In a 24 kV outdoor disconnector, an insulating rod lifts each live blade from an earthed crank. The rod has a glass-fibre core and a steel fitting at each end. This part is its weatherproof outer insulation.

Heights along the rod, from the lower pin:

- Core Ø14, bare from 70 to 378 mm.
- Lower fitting Ø26, up to 70 mm. A crank moves in its fork, so it stays free below 40 mm.
- Upper fitting Ø26, from 378 to 438 mm; a nut seats on its end face.

Requirements:

- At least 480 mm of creepage and 220 mm of air between the bare ends of the fittings.
- No water may reach the core or its joints with the fittings.
- The rod leans up to 8° from upright, either way, and rain must still run off.
- The core carries all push and pull.
- 1,800 a year.

Between the bare steel ends I have 387 mm. That is enough air, but a plain sleeve would fall short of 480 mm of creepage, so the surface has to be folded into sheds.

Eleven sheds stand 33 mm apart, Ø70 and Ø50 in turn. Their flanks add about 400 mm to some 315 mm of trunk and rims, so the path is about 700 mm with the edges rounded. The upper faces fall toward the rim, by about 15° where they are flattest, so water still runs off when the rod leans 8°.

Silicone is injected over the finished rod and bonds to core and steel, so no gap is left for water. It is 5 mm thick on the core. Collars of Ø32 run 22 mm down over the lower fitting and 57 mm up over the other, which buries both joints. The rubber stops at 48 mm, clear of the fork, and 3 mm short of the nut's seat.

The part in FreeCAD (millimetres):

```python
"""Push sheds."""

import FreeCAD as App
import Part
from FreeCAD import Vector
from math import sin, tan

PUSH_CORE_D, PUSH_TRUNK_D, PUSH_FITTING_D, PUSH_COLLAR_D = 14, 24, 26, 32
PUSH_CORE_FROM, PUSH_CORE_TO, PUSH_SOCKET, PUSH_TOP = 42, 406, 28, 438  # from the crank pin
PUSH_SHEDS = [(64 + k * 33, (70, 50)[k % 2]) for k in range(11)]


def outline(points):
    """A polygon of (radius, height) points on the XZ plane; a third number rounds that corner."""
    corners = [Vector(p[0], 0, p[1]) for p in points]
    bends = []
    for i, corner in enumerate(corners):
        radius = points[i][2] if len(points[i]) > 2 else 0
        if not radius:
            bends.append([corner])
            continue
        back = (corners[i - 1] - corner).normalize()
        ahead = (corners[(i + 1) % len(corners)] - corner).normalize()
        half = back.getAngle(ahead) / 2
        reach = radius / tan(half)
        middle = corner + (back + ahead).normalize() * (radius / sin(half) - radius)
        bends.append([corner + back * reach, middle, corner + ahead * reach])
    edges = []
    for i, bend in enumerate(bends):
        edges.append(Part.LineSegment(bends[i - 1][-1], bend[0]).toShape())
        if len(bend) == 3:
            edges.append(Part.Arc(*bend).toShape())
    return Part.Face(Part.Wire(edges))


def turned(profile):
    """Revolves (radius, height) points about the upright axis."""
    return outline(profile).revolve(Vector(0, 0, 0), Vector(0, 0, 1), 360)


def sheds(trunk, rows, rise, under, rim=3, root=0):
    """Profile points of sheds (height, diameter) on a trunk, from the lowest up; rise and under are the heights of their two cones."""
    points = []
    for height, diameter in rows:
        low, high = height - rim / 2, height + rim / 2
        points += [(trunk / 2, low - under, root), (diameter / 2, low, rim * 0.45), (diameter / 2, high, rim * 0.45), (trunk / 2, high + rise, root)]
    return points


start, end, fitting, core = PUSH_CORE_FROM + 6, PUSH_TOP - 3, PUSH_FITTING_D / 2, PUSH_CORE_D / 2
low, high = PUSH_CORE_FROM + PUSH_SOCKET, PUSH_CORE_TO - PUSH_SOCKET
first, middle, last = (sheds(trunk, rows, 6, 0.5, 2.5) for trunk, rows in ((PUSH_COLLAR_D, PUSH_SHEDS[:1]), (PUSH_TRUNK_D, PUSH_SHEDS[1:-1]), (PUSH_COLLAR_D, PUSH_SHEDS[-1:])))
piece = turned([(fitting, start), (PUSH_COLLAR_D / 2, start, 1), *first, (PUSH_COLLAR_D / 2, low + 9, 2), (PUSH_TRUNK_D / 2, low + 15, 2), *middle[:-1], (PUSH_COLLAR_D / 2, middle[-1][1] - 2, 2), *last,
                (PUSH_COLLAR_D / 2, end, 1), (fitting, end), (fitting, high), (core, high), (core, low), (fitting, low)])

result = piece
Part.show(result)
```
